Two brush rollers in a robot vacuum must turn against each other, and a pair of identical intermediate gears links them. Each runs on a fixed 2 mm steel pin and meshes with an 18-tooth acetal roller gear, 3.5 mm wide, 14.4 mm away; the two pins are 18 mm apart. One of the pair is also driven by a 12-tooth acetal pinion, shifted +0.3, at 12.78 mm. Teeth are module 0.6 at 20 degrees. A jammed roller puts 0.13 N m on its gear, and normal speed there is 1,300 rpm. There is 3.9 mm of room along the pin, in grease. That makes 120,000 gears a year.

Pins 18 mm apart and module 0.6 give 30 teeth on each gear, and 30 also suits the 14.4 mm to the roller gear. No profile shift is needed at this count, so one gear fits both places.

A jam loads the teeth with 0.13 / 0.0054 = 24 N. Over a face of 3.5 mm that is about 32 MPa at the root, which PA6 carries for the moment before the motor is stopped. PA6 also runs against acetal at the roller gears and the driving pinion, and unlike plastics wear each other less. The two idlers do mesh with each other in the same material, and rely on the grease there.

The gear is injection moulded and fed at its hub. A 1.5 mm recess between hub and rim thins the web to 2 mm and evens out the wall. The bore is 2.2 mm, and the 3.5 mm width leaves 0.4 mm of end play. At 780 rpm the plain bore on a steel pin needs no bearing.

CAD program (build123d, mm):

```python
"""Idler gear."""

import math
from build123d import *

DRAFT = 0.6
MODULE = 0.6
PRESSURE = 20
BACKLASH = 0.05
Z_IDLER = 30
GEAR_PIN = 2


def polar(r, angle, centre=(0, 0)):
    return centre[0] + r * math.cos(math.radians(angle)), centre[1] + r * math.sin(math.radians(angle))


def discs(points, d):
    with BuildSketch() as sketch:
        with Locations(*points):
            Circle(d / 2)
    return sketch.sketch


def disc(d, at=(0, 0)):
    return discs([at], d)


def pad(sketch, z0, z1, draft=DRAFT, mode=Mode.ADD, on=Plane.XY):
    """Extrudes a sketch from z0 to z1 above the plane; with draft it narrows toward z1."""
    prisms = extrude(sketch.faces(), amount=abs(z1 - z0), dir=(0, 0, 1), mode=Mode.PRIVATE, clean=False).solids()
    if draft:
        prisms = [p.draft(p.faces().sort_by(Axis.Z)[1:-1], Plane.XY, draft) for p in prisms]
    prism = Part([on.offset(z0) * (p if z1 > z0 else p.mirror(Plane.XY)) for p in prisms])
    return prism if mode == Mode.PRIVATE else add(prism, mode=mode, clean=False)


def plate(sketch, z0, z1, **how):
    return pad(sketch, z0, z1, 0, **how)


def pocket(sketch, z0, z1, draft=DRAFT, on=Plane.XY):
    return pad(sketch, z0, z1, draft, Mode.SUBTRACT, on)


def pierce(sketch, z0, z1, on=Plane.XY):
    return pocket(sketch, z0, z1, 0, on)


def teeth(count, shift=0):
    """An involute outline with a tooth on +x."""
    alpha, pitch = math.radians(PRESSURE), MODULE * count / 2
    base, tip, root = pitch * math.cos(alpha), pitch + MODULE * (1 + shift), pitch - MODULE * (1.25 - shift)

    def half(r):
        rolled = math.acos(min(base / r, 1))
        thick = (math.pi / 2 + 2 * shift * math.tan(alpha)) / count - BACKLASH / (2 * pitch)
        return math.degrees(thick + math.tan(alpha) - alpha - math.tan(rolled) + rolled)

    foot = base if base > root + 0.1 else root
    flank, pitch_angle = (foot, (foot + tip) / 2, tip), 360 / count
    with BuildLine() as tooth:
        ThreePointArc(*[polar(r, -half(r)) for r in flank])
        Line(polar(tip, -half(tip)), polar(tip, half(tip)))
        ThreePointArc(*[polar(r, half(r)) for r in flank[::-1]])
        gap = [polar(foot, half(foot)), polar(root, half(root)), polar(root, pitch_angle - half(root)), polar(foot, pitch_angle - half(foot))]
        Polyline(*(gap if foot > root else gap[1:3]))
    return Face(Wire([edge.rotate(Axis.Z, k * pitch_angle) for k in range(count) for edge in tooth.edges()]))


with BuildPart() as gear:
    plate(teeth(Z_IDLER), 0, 3.5)
    pocket(disc(12.5) - disc(6), 3.5, 2, 10)
    pierce(disc(GEAR_PIN + 0.2), 0, 3.5)

result = gear.part
```
